Could you draw the first link of a hinged arm that closes round a patient's chest? There are four arms per chair, 480 links a year.

Its two hinge axes are parallel and 95 mm apart. At the inner one it fits between flanges 110 mm apart and turns on an 8 mm pin, in bushes of 10 mm outside diameter with 1 mm collars. At the outer one it holds an 8 mm pin, and the next link, 94 mm high plus a 1 mm collar on each side, turns inside it. Both hinges move from straight to 35°.

A 4 mm plate closes the patient's side, starting 11 mm from the hinge line. On the other side a 38 mm webbing strap slides along, 24 mm from the hinge line, with 500 N in it. The patient's weight puts 120 N m across the inner pin and 90 across the outer. Fingers must be kept out of the inner joint; two foam inserts, glued into the link above and below the strap, will fill it from behind.

A channel of 4 mm S355 does this in one piece: laser cut, bent twice, and made into a box by the closing plate.

It is 106 mm high. With the collars that leaves 2 mm in the 110 mm opening, and its own 98 mm inside leaves the next link 2 mm too. That is the allowance for scatter in bending.

Across the inner pin, 120 N m becomes a pair of forces of about 1.2 kN, one in each flange. Hubs of 11 mm radius leave 6 mm of steel round the 10 mm bush holes. The outer pin's holes are 8 mm. All four are reamed after the plate is welded on, since welding would pull them out of line.

The web's back lies 24 mm from the hinge line, and its ends are milled to a 3 mm radius so that the strap isn't cut. At the inner hinge each flange has a sector-shaped ear of 15.5 mm radius, which covers the gap that opens at the top and bottom as the arm curls. The ears don't close the back: at 35° a slot at least 12 mm wide opens there between the webs, and a finger in it would be pinched as the arm straightens. Only the foam inserts fill that slot, so the arm mustn't be used without them.

CAD program (CadQuery, mm):

```python
"""First block."""

from math import acos, cos, degrees, radians, sin
import cadquery as cq

PIN_D = 8
LINK_PITCH = 95
LINK_T, LINK_BACK, LINK_HUB, GUARD_R, GUARD_SWEEP = 4, 24, 11, 15.5, 50  # from the hinge line
CENTRE_HEIGHT, LINK_STEP = 118, 12  # each block nests in the one before, with 2 to spare for the brake's scatter
LINK_HEIGHT = CENTRE_HEIGHT - LINK_STEP
BUSH_D = 10
WEB_ROUND = 3  # the ends of the webs are rounded for the strap


def polar(r, angle):
    return (r * cos(radians(angle)), r * sin(radians(angle)))


LINK_BEND = LINK_T  # inside radius

half = LINK_HEIGHT / 2
bend = LINK_BACK - LINK_T - LINK_BEND  # where the flat of a flange ends
straight = half - LINK_T - LINK_BEND
inside = half - LINK_T
open_end = -2 * LINK_HUB

# The side view: the strap slides over both ends of the web
block = (
    cq.Workplane("XY")
    .box(LINK_PITCH, LINK_HUB + LINK_BACK, LINK_HEIGHT, centered=(False, False, True))
    .translate((0, -LINK_HUB, 0))
    .edges("|Z and >Y")
    .fillet(WEB_ROUND)
)

# A hub round each pin
hubs = cq.Workplane("XY").pushPoints([(0, 0), (LINK_PITCH, 0)]).circle(LINK_HUB).extrude(half, both=True)

# At the inner hinge, the sector that guards the gap
end = 90 + GUARD_SWEEP
guard = (
    cq.Workplane("XY")
    .lineTo(0, GUARD_R)
    .threePointArc(polar(GUARD_R, 90 + GUARD_SWEEP / 2), polar(GUARD_R, end))
    .lineTo(*polar(LINK_HUB, end + degrees(acos(LINK_HUB / GUARD_R))))
    .close()
    .extrude(half, both=True)
)

# The web with its two bends and the flanges, seen along the chain
channel = (
    cq.Workplane("YZ", origin=(-2 * LINK_HUB, 0, 0))
    .moveTo(open_end, -half)
    .lineTo(bend, -half)
    .tangentArcPoint((LINK_BACK, -straight), relative=False)
    .lineTo(LINK_BACK, straight)
    .tangentArcPoint((bend, half), relative=False)
    .lineTo(open_end, half)
    .lineTo(open_end, inside)
    .lineTo(bend, inside)
    .tangentArcPoint((LINK_BACK - LINK_T, straight), relative=False)
    .lineTo(LINK_BACK - LINK_T, -straight)
    .tangentArcPoint((bend, -inside), relative=False)
    .lineTo(open_end, -inside)
    .close()
    .extrude(LINK_PITCH + 4 * LINK_HUB)
)

block = block.union(hubs).union(guard).intersect(channel)

for u, d in ((0, BUSH_D), (LINK_PITCH, PIN_D)):
    block = block.cut(cq.Workplane("XY").center(u, 0).circle(d / 2).extrude(half + 1, both=True))

result = block
```
